A robot vacuum's drive wheel needs its axle; volume is 200,000 a year. Take the gear-side face of the larger bush as datum, with the gears above it and the wheel below.

- Larger bush: bronze, 4 mm bore, from 0 to −6. A 0.2 mm shim lies on it.
- Smaller bush: bronze, 3 mm bore, from 8.8 to 11.8, closed at the top.
- Output gear: nylon, 5.3 mm wide, bottom at 0.4, with a hexagonal bore of 5.03 mm and 0.5 mm corner radii. It slips on from the wheel end.
- A neighbouring gear's teeth pass 3.6 mm from the axis between 6.2 and 9.4.
- Wheel: brass sleeve with a 3.5 mm H7 bore, chamfered 0.3 mm × 45° at the top, from −8.5 to −19.5, fixed permanently after the axle has been put through the larger bush from above.

The wheel's centre, at −12, takes 61 N sideways at rest. Torque reaches 0.56 N m.

The wheel end must pass the 4 mm bush from above, so the axle steps down toward the wheel. The journals are 3.94 and 2.94 mm, which gives 0.06 mm of play. The wheel's seat is 3.53 mm: it slips through the bush untouched and is then 0.03 mm tight in the brass, so no key or screw is needed. A short cone stops in the sleeve's mouth and sets the wheel's position.

Bending at the larger bush is 61 × 9 / 6.0 mm³ = 91 MPa, modest for the case-hardening steel 16MnCr5. Hardness is wanted for wear in bronze, so the axle is case hardened, and journals and seat are then ground.

Cold heading forms the collar and the 5 mm hexagon from wire with hardly any waste, which pays at this volume. The hexagon drives the gear without pressing on it. The 6.2 mm collar stops the gear, clears the passing teeth by 0.5 mm and leaves 0.15 mm of end play at the upper bush.

The part in CadQuery (millimetres):

```python
"""Axle. Two ground journals, a collar, a hexagon for the output gear and a ground seat for the hub's insert, the brass sleeve.

Z points up, away from the wheel; the brief's datum lies at Z = -12.5 (FLOOR).
"""

import math
import cadquery as cq

WALL = 1.5
LEAD_IN = 0.3
OUTPUT_WHEEL_HIGH = -6.8
END_PLAY = 0.15  # at each end of the axle
CASE_BACK = -14
FLOOR = CASE_BACK + WALL
SOCKET_FLOOR = -0.7
JOURNAL_PLAY = 0.06
HOUSING_BUSH = (4, 7, 6)  # ISO 2795: bore, outside, length
COVER_BUSH = (3, 5, 3)
COVER_BUSH_END = SOCKET_FLOOR - COVER_BUSH[2]
SHIM = (4, 8, 0.2)  # DIN 988; its thickness sets the axle's end play
COLLAR_D = 6.2
INSERT_BORE, INSERT_PRESS = 3.5, 0.03  # steel in brass: an h6 seat stays tight in an H7 bore
HUB_SEAT_D = INSERT_BORE + INSERT_PRESS  # ground plain, and 0.47 under the bore of the bush that it passes
GEAR_SEAT_AF = 5  # the hexagon by which the output gear drives the axle
GEAR_SEAT_R = 2.8  # over its blunted corners
TYRE_W = 15
WHEEL_MID = -24.5
HUB_BOSS_TOP = 3.5
AXLE_END = WHEEL_MID - TYRE_W / 2 + 0.5


def axle_profile(stock=0):
    """(radius, level) from the upper end to the wheel's; stock is what the grinder takes off the journals and the seat."""
    top_r, main_r, seat_r = (diameter / 2 + stock for diameter in (COVER_BUSH[0] - JOURNAL_PLAY, HOUSING_BUSH[0] - JOURNAL_PLAY, HUB_SEAT_D))
    top, collar, shoulder = SOCKET_FLOOR - 0.5, COVER_BUSH_END - END_PLAY, FLOOR + SHIM[2] + END_PLAY
    step = WHEEL_MID + HUB_BOSS_TOP - LEAD_IN + INSERT_PRESS / 2  # this cone stops in the mouth of the insert
    return [(0, top), (top_r - LEAD_IN, top), (top_r, top - LEAD_IN), (top_r, collar), (COLLAR_D / 2 - LEAD_IN, collar),
            (COLLAR_D / 2, collar - LEAD_IN), (COLLAR_D / 2, OUTPUT_WHEEL_HIGH), (GEAR_SEAT_R, OUTPUT_WHEEL_HIGH),
            (GEAR_SEAT_R, shoulder + 0.2), (GEAR_SEAT_AF / 2 - 0.05, shoulder), (main_r, shoulder), (main_r, step + main_r - seat_r),
            (seat_r, step), (seat_r, AXLE_END + 0.8), (seat_r - LEAD_IN, AXLE_END), (0, AXLE_END)]


around_hexagon = (
    cq.Workplane("XY", origin=(0, 0, OUTPUT_WHEEL_HIGH))
    .circle(COLLAR_D)
    .polygon(6, GEAR_SEAT_AF / math.cos(math.radians(30)))
    .extrude(FLOOR - OUTPUT_WHEEL_HIGH)
)

axle = (
    cq.Workplane("XZ")
    .polyline(axle_profile())
    .close()
    .revolve(360, (0, 0, 0), (0, 1, 0))
    .cut(around_hexagon)
)

result = axle
```
